- The piece lies between the shoulder blades and cushions the harness of a support vest.
- Datum: the body's midline, and the lower end of the shoulder straps as height 0.
- Two straps, 25 mm wide and 1.5 thick, are centred 83 mm either side. Each is stitched over its lowest 38 mm to a cloth facing behind the pad, then has to cross to the wearer's side and run up over the shoulder.
- The facing carries all strap and cord loads, and is sewn to the pad. It reaches 100 mm either side, from height -18 to 68.
- The neck and the spine below must stay free.
- Worn for a shift at a time, over a jacket; sweat and washing.
- 2,000 a year.

Since the facing takes the load, the pad only has to be soft: 5 mm foam laminate, cut with its openings by a steel-rule die.

Each strap gets a window, 26 mm wide and 46 high. The strap's sewn end lies inside the pad's thickness, flat against the facing, so the wearer doesn't feel a step of cloth and stitches. Above the 38 mm lap, the window leaves some 7 mm for the strap to step over to the wearer's side.

The outline is 208 mm wide, just beyond the facing, so no cloth edge touches the wearer. That leaves 8 mm of foam outside each window. The upper edge dips at the neck to 49 mm, from 75 at its shoulders.

The part in FreeCAD (millimetres):

```python
"""Back pad. x = 0 is the body's midline; the lower end of the shoulder straps, the brief's height 0, is at y = 476."""

from math import cos, radians, sin

import FreeCAD as App
import Part
from FreeCAD import Vector

WEBBING_T = 1.5
BAR_D = 3
LOOP = WEBBING_T / 2 + BAR_D / 2  # radius of the strap's bends, to the middle of its thickness
NIP_ANGLE, NIP_RUN = 50, 1.6  # degrees at which the strap slopes as it steps through the pad; the run cancels out of the sums below
BACK_PAD_T = 5
BACK_OUTLINE = dict(neck=525, hem=453, flank=[(61, 551), (104, 523), (104, 464), (46, 466)])
STRAP_X = 83
STRAP_W = 25
STRAP_FOOT, STRAP_LAP = 476, 38  # the strap's end dips through a window of the back pad, and is box-stitched to the facing


def oblong(x0, x1, y0, y1):
    return Part.makeBox(x1 - x0, y1 - y0, BACK_PAD_T, Vector(x0, y0, 0))


NIP_L = 2 * LOOP * sin(radians(NIP_ANGLE)) + NIP_RUN * cos(radians(NIP_ANGLE))
STRAP_JOG_RUN = (BACK_PAD_T - 2 * LOOP * (1 - cos(radians(NIP_ANGLE)))) / sin(radians(NIP_ANGLE))
STRAP_JOG_TOP = STRAP_FOOT + STRAP_LAP + NIP_L + (STRAP_JOG_RUN - NIP_RUN) * cos(radians(NIP_ANGLE))
STRAP_WINDOWS = [oblong(x - STRAP_W / 2 - 0.5, x + STRAP_W / 2 + 0.5, STRAP_FOOT - 1, STRAP_JOG_TOP + 0.5) for x in (STRAP_X, -STRAP_X)]


def back_blank(neck, hem, flank):
    """The flat shape of the yoke between the shoulder blades; y is the height."""
    other = [Vector(-x, y, 0) for x, y in flank]
    flank = [Vector(x, y, 0) for x, y in flank]
    edges = [Part.Arc(other[0], Vector(0, neck, 0), flank[0]).toShape()]
    edges += [Part.makeLine(a, b) for a, b in zip(flank, flank[1:])]
    edges.append(Part.Arc(flank[-1], Vector(0, hem, 0), other[-1]).toShape())
    other.reverse()
    edges += [Part.makeLine(a, b) for a, b in zip(other, other[1:])]
    return Part.Face(Part.Wire(edges))


pad = back_blank(**BACK_OUTLINE).extrude(Vector(0, 0, BACK_PAD_T))
corners = [e for e in pad.Edges if e.BoundBox.ZLength > BACK_PAD_T / 2]
pad = pad.makeFillet(3, corners)
for window in STRAP_WINDOWS:
    pad = pad.cut(window)

result = pad
Part.show(result)
```
